A welded steel vacuum tank has three service openings, two in its front wall and one in its floor for draining water, and each needs a threaded mouth for a G1/4 screw plug (ISO 228) with a 9 mm thread and a 17 mm collar. The wall is 3.42 mm thick, its hole will be cut to suit the part, and the joint must stay airtight at 85 kPa of vacuum. At the drain nothing may stand up above the inside of the floor, or water stays behind; 180 parts are needed a year.

A 3.42 mm wall holds only two and a half turns of a G1/4 thread, so the thread needs a body of its own. I turn it from S235 bar, which welds to the tank without trouble.

The body is 22 mm across and stands 8 mm outside the wall. A spigot, 18 mm across and 3 mm long, centres it in the hole, while the shoulder sets its depth and gives a corner for a continuous fillet weld. The thread runs right through, 11 mm in all, so the plug's 9 mm go in fully and its collar seats on the flat outer face.

The spigot ends 0.4 mm short of the wall's inner face, so at the drain no rim holds water back. The outer edges are broken by 0.5 mm. Paint is kept off the thread.

The model, in OpenSCAD:

```openscad
// Small socket.

$fn = 96;

G38 = 16.66;
G14 = 13.16;
SOCKET = [[G38, 27, 10, 22], [G14, 22, 8, 18]];  // thread, outside, height, spigot
SPIGOT_L = 3;
EDGE_BREAK = 0.5;

thread = G14;

size = [for (s = SOCKET) if (s[0] == thread) s][0];
d = size[1];
h = size[2];
spigot = size[3];

rotate_extrude()
    polygon([
        [thread / 2, -SPIGOT_L],
        [spigot / 2 - EDGE_BREAK, -SPIGOT_L],
        [spigot / 2, -SPIGOT_L + EDGE_BREAK],
        [spigot / 2, 0],
        [d / 2, 0],
        [d / 2, h - EDGE_BREAK],
        [d / 2 - EDGE_BREAK, h],
        [thread / 2, h]
    ]);
```
